This is the middle body of a small servo motor; it holds the wound stator and carries its heat away. Measured from its rear face, the steel stator stack, 44.08 mm across, sits from 32 to 80 mm and must stay tight when 80 K warmer. A 43.96 mm spigot enters 6 mm at the rear and another 5 mm at the front face, at 101 mm. The end windings measure 41.5 mm across, and a 40 mm brake reaches 16 mm in from the rear. Four M3 tie rods run the whole length, 25.2 mm from the axis and 58 degrees either side of the horizontal. At the front, four M4 x 14 screws with 9 mm washers go in from behind, on a 63 mm circle at 45 degrees. Peak torque is 1.35 N m, and 400 are needed a year.

The piece is a long tube of constant section that must conduct heat, so I extrude it in 6063-T6. The profile is 50 mm over flats and 57 mm over corners, with a 42 mm void and four 3.5 mm rod channels, which saves drilling 101 mm deep.

Both ends are bored to 44 mm: 7 mm deep at the rear, and from the front down to 32 mm, where a 1 mm ledge stops the stack. The stack is 0.08 mm larger than its bore. Heating the housing to 160 C opens it by 44 x 23e-6 x 140 = 0.14 mm, so the stack drops in. A rise of 80 K in service takes only about 0.04 mm of the grip.

The corners would foul the screws' washers, which reach in to 27.0 mm from the axis. Four flutes of 10 mm, 30 mm long, cut the corners back to 26.8 mm and leave room for screw and key.

CAD program (CadQuery, mm):

```python
"""Stator housing."""

import math
import cadquery as cq

LEAD = 0.5  # lead-in chamfers
HOUSING_L = 101
TIE_R = 25.2
TIE_ANGLE = 58
HOUSING_W, HOUSING_CORNER_D = 50, 57
FLUTE_D, FLUTE_R, FLUTE_L, FLUTE_END_R = 10, 31.8, 30, 4
HOUSING_VOID, HOUSING_BORE, TIE_VOID = 42, 44, 3.5
HOUSING_REAR_SEAT = 7
STACK_AT = 32  # from the housing's rear face


def polar(r, angle):
    """The point r out at that angle."""
    return (r * math.cos(math.radians(angle)), r * math.sin(math.radians(angle)))


def ring_of(r, count, start=0):
    return [polar(r, start + 360 / count * k) for k in range(count)]


TIE_HOLES = [polar(TIE_R, a) for a in (TIE_ANGLE, 180 - TIE_ANGLE, 180 + TIE_ANGLE, -TIE_ANGLE)]
FLUTES = ring_of(FLUTE_R, 4, 45)


def section(points):
    """Half a section to revolve about z, from (diameter, z) corners."""
    return cq.Workplane("XZ").polyline([(d / 2, z) for d, z in points]).close()


def bore(d, mouth, floor, lead=LEAD):
    return section(
        [(0, mouth), (d + 2 * lead, mouth), (d, mouth + math.copysign(lead, floor - mouth)), (d, floor), (0, floor)]
    ).revolve(360, (0, 0, 0), (0, 1, 0))


flute = cq.Workplane("XY").circle(FLUTE_D / 2).extrude(-FLUTE_L).faces("<Z").edges().fillet(FLUTE_END_R)
flutes = (
    cq.Workplane("XY", origin=(0, 0, HOUSING_L))
    .pushPoints(FLUTES)
    .eachpoint(lambda loc: flute.val().moved(loc), useLocalCoordinates=True)
)

housing = (
    cq.Workplane("XY")
    .circle(HOUSING_CORNER_D / 2)
    .circle(HOUSING_VOID / 2)
    .pushPoints(TIE_HOLES)
    .circle(TIE_VOID / 2)
    .extrude(HOUSING_L)
    .intersect(cq.Workplane("XY").rect(HOUSING_W, HOUSING_W).extrude(HOUSING_L))
    .cut(bore(HOUSING_BORE, HOUSING_L, STACK_AT))
    .cut(bore(HOUSING_BORE, 0, HOUSING_REAR_SEAT))
    .cut(flutes)
)

result = housing
```
